- Holds one side of a tilting camera housing at the nose of a small drone. One mould should serve left and right.
- Datum: the axis of a standoff at its mid-height. The standoff is 6 across and 35 high, between two plates.
- Both plates have a slot 5.3 × 2.4, long side fore and aft, 5.5 mm inboard of the axis. The thinner plate is 2 mm.
- The housing tilts about a cross axis 38 mm ahead, at mid-height. There its side lies 2.65 mm inboard of the standoff's axis.
- An M2 screw on the tilt axis clamps from outside.
- The housing's wall, 1.5 thick, has an arc slot 2.7 wide at 6.8 mm radius. Something fixed, level with the axis and ahead of it, must run in it and end the tilt.
- The camera unit weighs 30 g and may be knocked in crashes.
- 100,000 a year.

The housing must not shift when its screw is tightened or its nose is knocked, so the cheek is glass-filled nylon with a wall 4 thick. It is the same above and below its middle; turned over, it fits the other side.

A sleeve 10 across surrounds the standoff. Its bore is 6.2 at the middle and widens to both ends for the mould. Three small ribs, crushed by 0.08, take up the play. Tabs of 5 by 2 enter both plates and stop the cheek turning. They are 1.8 high, so they don't stand out of the 2 mm plate.

The body between the tabs is 34.7 high, 0.15 less than the standoff at each end. The standoff's own 35 would leave nothing for the mould's tolerance: a cheek that comes out 0.1 taller would hold the plates off the standoff, and the nylon would creep under the screws' load. The tabs still enter each plate by 1.65. The crushed ribs hold the cheek between the plates, and a hard knock can slide it 0.3 at most.

The arm narrows from 34.7 high to 25 at the nose. At the tilt axis a boss 8 across, flaring to 10.5 at the wall, reaches within 0.02 of the housing, so the screw clamps instead of bending the arm. A peg 2.4 across runs in the arc slot with 0.15 of play a side.

CAD program (FreeCAD, mm):

```python
"""Cheek. Stands on a nose standoff; turned over, it serves the other side."""

import math
import FreeCAD as App
import Part
from FreeCAD import Vector

BAY = 35
CHEEK_GAP = 0.15  # at each end, so that the plates bear on the standoff alone
M2_CLEAR = 2.2
LEAD_IN = 0.3
POST_D = 6
NOSE_POST = (16, -87)
DRAFT = 0.7
PIVOT_Y = -125
CHEEK_T, CHEEK_FACE, CHEEK_SLEEVE, CHEEK_NOSE, CHEEK_NOSE_H = 4, 4.5, POST_D + 4, 10, 25  # its outer face lies that far from the standoff's axis
CHEEK_BOSS, CHEEK_BOSS_ROOT, CHEEK_GRIP = 8, 11, 13.37
STOP_AT = 6.8
STOP_D = 2.4
STOP_TIP = 12
STOP_PAD, STOP_PAD_W, CHEEK_BORE = 13.8, 4.4, POST_D + 0.2  # the pad carries the peg up to the shell
CRUSH, CRUSH_R = 0.08, 0.6  # three ribs in the cheek's bore are crushed on the standoff
TAB_X = 10.5
TAB_L = 5
TAB_W = 2
TAB_H = 1.8
X, Z = Vector(1, 0, 0), Vector(0, 0, 1)


def flip_y(corners):
    return [(x, -y, r) for x, y, r in reversed(corners)]


def rounded(corners):
    """A polygon through (x, y, corner radius), standing on the YZ plane."""
    points = [Vector(0, x, y) for x, y, r in corners]
    bends = []
    for i, p in enumerate(points):
        radius = corners[i][2]
        a = (points[i - 1] - p).normalize()
        b = (points[(i + 1) % len(points)] - p).normalize()
        angle = a.getAngle(b) / 2
        reach = radius / math.tan(angle)
        middle = p + (a + b).normalize() * (radius / math.sin(angle) - radius)
        bends.append((p + a * reach, middle, p + b * reach))
    edges = []
    for i, (start, middle, end) in enumerate(bends):
        edges.append(Part.LineSegment(bends[i - 1][2], start).toShape())
        if corners[i][2]:
            edges.append(Part.Arc(start, middle, end).toShape())
    return Part.Face(Part.Wire(edges))


def slot(a, b, width, path):
    """A slot with its ends round about a and b, extruded along path."""
    along = (b - a).normalize() * (width / 2)
    across = path.cross(along).normalize() * (width / 2)
    outline = Part.Wire([
        Part.LineSegment(a - across, b - across).toShape(),
        Part.Arc(b - across, b + along, b + across).toShape(),
        Part.LineSegment(b + across, a + across).toShape(),
        Part.Arc(a + across, a - along, a - across).toShape(),
    ])
    return Part.Face(outline).extrude(path)


def drafted(slope, steps, end):
    """A solid whose walls are swept by a sloping edge; steps are (vector, None) or (centre, angle)."""
    walls = [end]
    for where, angle in steps:
        if angle is None:
            walls.append(slope.extrude(where))
            slope = slope.translated(where)
        else:
            walls.append(slope.revolve(where, Z, angle))
            slope = slope.rotated(where, Z, angle)
    caps = []
    for z in (0, half):
        # the walls follow one another round the outline, and so do their edges
        edges = [e for w in walls for e in w.Edges
                 if not e.Degenerated and all(abs(v.Z - z) < 1e-6 for v in e.Vertexes)]
        caps.append(Part.Face(Part.Wire(edges)))
    shell = Part.makeShell(walls + caps)
    shell.sewShape()
    return Part.makeSolid(shell)


r, half, pivot, tab = CHEEK_FACE, BAY / 2 - CHEEK_GAP, PIVOT_Y - NOSE_POST[1], TAB_X - NOSE_POST[0]
nose, widen = pivot - CHEEK_NOSE, half * math.tan(math.radians(DRAFT))
side = [(CHEEK_SLEEVE / 2 + 1, half, 0), (-8, half, 10), (nose, CHEEK_NOSE_H / 2, 3)]

# the wall, the sleeve and the block under the tab have one outline
sleeve, block_r = CHEEK_SLEEVE / 2, 1.5
block_w, block_l = TAB_W + 2 - 2 * block_r, TAB_L + 1 - 2 * block_r  # between the centres of its corners
left, right, top = tab + 0.5 - block_w / 2, tab + 0.5 + block_w / 2, block_l / 2
reach = math.hypot(right, top)
outer = math.acos(r / sleeve)
inner = math.acos((r - CHEEK_T) / sleeve)
meet = math.atan2(top, right) - math.acos((sleeve**2 + reach**2 - block_r**2) / (2 * sleeve * reach))
meet_x, meet_y = sleeve * math.cos(meet), sleeve * math.sin(meet)
lean = math.atan2(meet_y - top, meet_x - right)
outer_y, inner_y = -sleeve * math.sin(outer), -sleeve * math.sin(inner)
steps = [
    (Vector(0, outer_y - nose + 1, 0), None),
    (Vector(r, outer_y, 0), -math.degrees(outer)),
    (Vector(0, 0, 0), math.degrees(outer + meet)),
    (Vector(meet_x, meet_y, 0), math.degrees(lean - meet)),
    (Vector(right, top, 0), 90 - math.degrees(lean)),
    (Vector(-block_w, 0, 0), None),
    (Vector(left, top, 0), 90),
    (Vector(0, -block_l, 0), None),
    (Vector(left, -top, 0), 90),
    (Vector(block_w, 0, 0), None),
    (Vector(right, -top, 0), 90 - math.degrees(lean)),
    (Vector(meet_x, -meet_y, 0), math.degrees(lean - meet)),
    (Vector(0, 0, 0), math.degrees(meet - inner)),
    (Vector(r - CHEEK_T, inner_y, 0), math.degrees(inner) - 180),
    (Vector(0, nose - 1 - inner_y, 0), None),
]
foot, head = Vector(r, nose - 1, 0), Vector(r - widen, nose - 1, half)
end = Part.Face(Part.makePolygon([
    foot, Vector(r - CHEEK_T, nose - 1, 0), Vector(r - CHEEK_T + widen, nose - 1, half), head, foot]))
cheek = drafted(Part.LineSegment(foot, head).toShape(), steps, end)

outline = rounded(side + [(nose - widen, 0, 0)] + flip_y(side))
outline.translate(Vector(-2 * r, 0, 0))
cheek = cheek.common(outline.extrude(Vector(4 * r, 0, 0)))

tab_y = (TAB_L - TAB_W) / 2
tongue = slot(Vector(tab, -tab_y, half), Vector(tab, tab_y, half), TAB_W, Vector(0, 0, TAB_H))
tongue = tongue.makeChamfer(LEAD_IN, [e for e in tongue.Edges if e.BoundBox.ZMin > half + TAB_H - 0.01])
cheek = cheek.fuse(tongue)

cheek = cheek.cut(Part.makeCone(CHEEK_BORE / 2, CHEEK_BORE / 2 + widen, half))
rib_x = POST_D / 2 - CRUSH + CRUSH_R
rib = Part.makeCylinder(CRUSH_R, half - 2, Vector(rib_x, 0, 0))
rib = rib.fuse(Part.makeCone(CRUSH_R, 0.1, 1.5, Vector(rib_x, 0, half - 2)))
for angle in (0, 120, 240):
    cheek = cheek.fuse(rib.rotated(Vector(0, 0, 0), Z, angle))
cheek = cheek.removeSplitter()
cheek = cheek.fuse(cheek.mirror(Vector(0, 0, 0), Z)).removeSplitter()

grip = CHEEK_GRIP - NOSE_POST[0]
boss = Part.makeCylinder(CHEEK_BOSS / 2, r - grip, Vector(grip, pivot, 0), X)
cheek = cheek.fuse(boss).removeSplitter()
# the boss flares into the wall
flare = Part.makeCone(CHEEK_BOSS / 2, CHEEK_BOSS_ROOT / 2, r - CHEEK_T - grip, Vector(grip + 0.5, pivot, 0), X)
cheek = cheek.fuse(flare).removeSplitter()

pad_x, tip_x = STOP_PAD - NOSE_POST[0], STOP_TIP - NOSE_POST[0]
pad = slot(Vector(pad_x, pivot, 0), Vector(pad_x, pivot - STOP_AT, 0), STOP_PAD_W, Vector(r - 1 - pad_x, 0, 0))
cheek = cheek.fuse(pad).removeSplitter()
peg = Part.makeCylinder(STOP_D / 2, r - 1 - tip_x, Vector(tip_x, pivot - STOP_AT, 0), X)
cheek = cheek.fuse(peg).removeSplitter()

cheek = cheek.cut(Part.makeCylinder(M2_CLEAR / 2, 4 * r, Vector(-2 * r, pivot, 0), X))

result = cheek
Part.show(result)
```
